Eight of these a year close the front of a brushless motor and centre it on a joint housing. The housing has a 40 H6 bore, 3.5 mm deep, and four M5 screws that come through it on a 56 mm circle. On the other side sits the motor's can, 86 mm across with a 70.05 mm bore and four M3 threads on a 78 mm circle, turned 45° from the M5 screws. A 6001 bearing (12 × 28 × 8) must sit with its near face 2 mm from the housing's face. The shaft drives a strain wave gear with no coupling, so bearing, housing and can must be true to each other, with 0.01 mm of play in the fits to housing and can. The motor weighs about 1 kg, and the gear's grease must not leak out between plate and housing.

Concentricity decides the process. The 39.99 mm spigot, the bearing seat and the 70.04 mm pilot for the can are turned in one chucking from 6061, and only the holes and pockets follow on the mill.

The flange is 8 mm thick and the can's pilot adds 2 mm. From its seat 2 mm in, the bearing is then held over 7.5 of its 8 mm, up to the bore's lead-in chamfer. Its bore is 28.02 mm, which leaves room for bonding the outer ring.

The M5 threads stand in four ribs 11 mm wide. Between the ribs, pockets go down to 3 mm from the housing's face and save weight. The M3 heads lie in counterbores on the housing side, so that the faces meet flat.

An O-ring of 64 × 1.5 mm lies in a face groove 1.17 mm deep, which squeezes it by 22%. It runs outside the M5 screws and inside the M3 heads, so grease that creeps past the M5 screws into the joint stays within it.

CAD program (build123d, mm):

```python
"""Motor adapter plate. The housing's face lies at z = 8, and z points toward the can."""

import math
from build123d import *

CLEAR = {3: 3.4, 4: 4.5, 5: 5.5, 6: 6.6}
SINK = {3: 6, 4: 8, 5: 9.5}  # counterbores for cap screws
LEAD = 0.5  # lead-in chamfer of seats and pilots
TRUE_FIT = 0.01  # comes off the diameter of each pilot, toward housing and can
MOTOR_SEAL = (64, 1.5)
DRUM_WALL = 8
MOTOR_D, MOTOR_PILOT_D, MOTOR_PCD, TIE_PCD = 86, 40, 56, 78
PILOT_Z = 5
CAN_Z = 16
SPIGOT = 2
STATOR_D = 70
FRONT_BEARING, FRONT_BEARING_Z = (12, 28, 8, 17.1), 10  # 6001: bore, outside, width, inner ring
ADAPTER_POCKETS = (34, 66, 11, 11)  # inside, outside, floor, the ribs between them
ADAPTER_SEAT = 11.2


def polar(r, angle):
    return r * math.cos(math.radians(angle)), r * math.sin(math.radians(angle))


def bolt_circle(d, count, start=0):
    return [polar(d / 2, start + 360 * k / count) for k in range(count)]


def outline(corners):
    """A face from corners (x, y) or (x, y, radius)."""
    points, ends = [Vector(c[0], c[1]) for c in corners], []
    for k, corner in enumerate(corners):
        here = points[k]
        if len(corner) == 2:
            ends.append((here, None, here))
            continue
        back, on = (points[k - 1] - here).normalized(), (points[(k + 1) % len(points)] - here).normalized()
        half = math.radians(back.get_angle(on)) / 2
        run = corner[2] / math.tan(half)
        ends.append((here + back * run, here + (back + on).normalized() * (corner[2] / math.sin(half) - corner[2]), here + on * run))
    edges = []
    for (start, middle, end), following in zip(ends, ends[1:] + ends[:1]):
        if middle is not None:
            edges.append(Edge.make_three_point_arc(start, middle, end))
        if (following[0] - end).length > 1e-6:
            edges.append(Edge.make_line(end, following[0]))
    face = Face(Wire(edges))
    return face if face.normal_at().Z > 0 else -face


def chamfered(section):
    """The corners (radius, z) of a turned section; a third number breaks that corner by so much."""
    points, out = [Vector(c[0], c[1]) for c in section], []
    for k, corner in enumerate(section):
        ways = [points[k - 1], points[(k + 1) % len(points)]] if len(corner) == 3 else []
        out += [points[k] + (p - points[k]).normalized() * corner[2] for p in ways] or [points[k]]
    return [(p.X, p.Y) for p in out]


def turn(section, mode=Mode.ADD):
    """Revolves a section about z."""
    revolve(Plane.XZ * outline(chamfered(section)), Axis.Z, mode=mode)


def rounded(x0, x1, y0, y1, r=0):
    return [(x, y, r) if r else (x, y) for x, y in ((x0, y0), (x1, y0), (x1, y1), (x0, y1))]


def rod(d, z0, z1, spots=((0, 0),), plane=Plane.XY, mode=Mode.ADD):
    with Locations(*[plane.location * Pos(x, y, (z0 + z1) / 2) for x, y in spots]):
        Cylinder(d / 2, abs(z1 - z0), mode=mode)


def hole(d, z0, z1, spots=((0, 0),), plane=Plane.XY):
    rod(d, z0, z1, spots, plane, Mode.SUBTRACT)


def ring(outside, inside, z0, z1, mode=Mode.ADD):
    turn(rounded(inside / 2, outside / 2, z0, z1), mode)


MOTOR_HOLES = bolt_circle(MOTOR_PCD, 4, 45)
TIE_HOLES = bolt_circle(TIE_PCD, 4)


def groove_sizes(seal):
    """Inside, outside and depth of a face groove that squeezes its O-ring by 22%."""
    bore, cord = seal
    return bore - 0.4 * cord, bore + 2.4 * cord, 0.78 * cord


def seal_groove(seal, face, way):
    inside, outside, deep = groove_sizes(seal)
    ring(outside, inside, face, face + way * deep, Mode.SUBTRACT)


ADAPTER_BORE = FRONT_BEARING[1] + 0.02  # the outer ring is bonded
STATOR_SEAT = STATOR_D + 0.05  # the can's bore, in which the stator is bonded
ADAPTER_SECTION = [(12, PILOT_Z), (MOTOR_PILOT_D / 2 - TRUE_FIT / 2, PILOT_Z, LEAD), (MOTOR_PILOT_D / 2 - TRUE_FIT / 2, DRUM_WALL), (MOTOR_D / 2, DRUM_WALL, 0.3),
                   (MOTOR_D / 2, CAN_Z, 0.3), (STATOR_SEAT / 2 - TRUE_FIT / 2, CAN_Z), (STATOR_SEAT / 2 - TRUE_FIT / 2, CAN_Z + SPIGOT, LEAD),
                   (ADAPTER_BORE / 2, CAN_Z + SPIGOT, LEAD), (ADAPTER_BORE / 2, FRONT_BEARING_Z), (12, FRONT_BEARING_Z)]

inside, outside, floor, rib = ADAPTER_POCKETS
with BuildPart() as plate:
    turn(ADAPTER_SECTION)
    with BuildSketch(Plane.XY.offset(floor)) as pockets:
        Circle(outside / 2)
        Circle(inside / 2, mode=Mode.SUBTRACT)
        with PolarLocations(MOTOR_PCD / 2, len(MOTOR_HOLES), 45):
            Rectangle(outside / 2, rib, mode=Mode.SUBTRACT)
        fillet(pockets.vertices(), 3.5)
    extrude(amount=CAN_Z, mode=Mode.SUBTRACT)
    seal_groove(MOTOR_SEAL, DRUM_WALL, 1)
    hole(5, DRUM_WALL, CAN_Z + SPIGOT, MOTOR_HOLES)
    hole(CLEAR[3], DRUM_WALL, CAN_Z, TIE_HOLES)
    hole(SINK[3], DRUM_WALL, ADAPTER_SEAT, TIE_HOLES)

result = plate.part
```
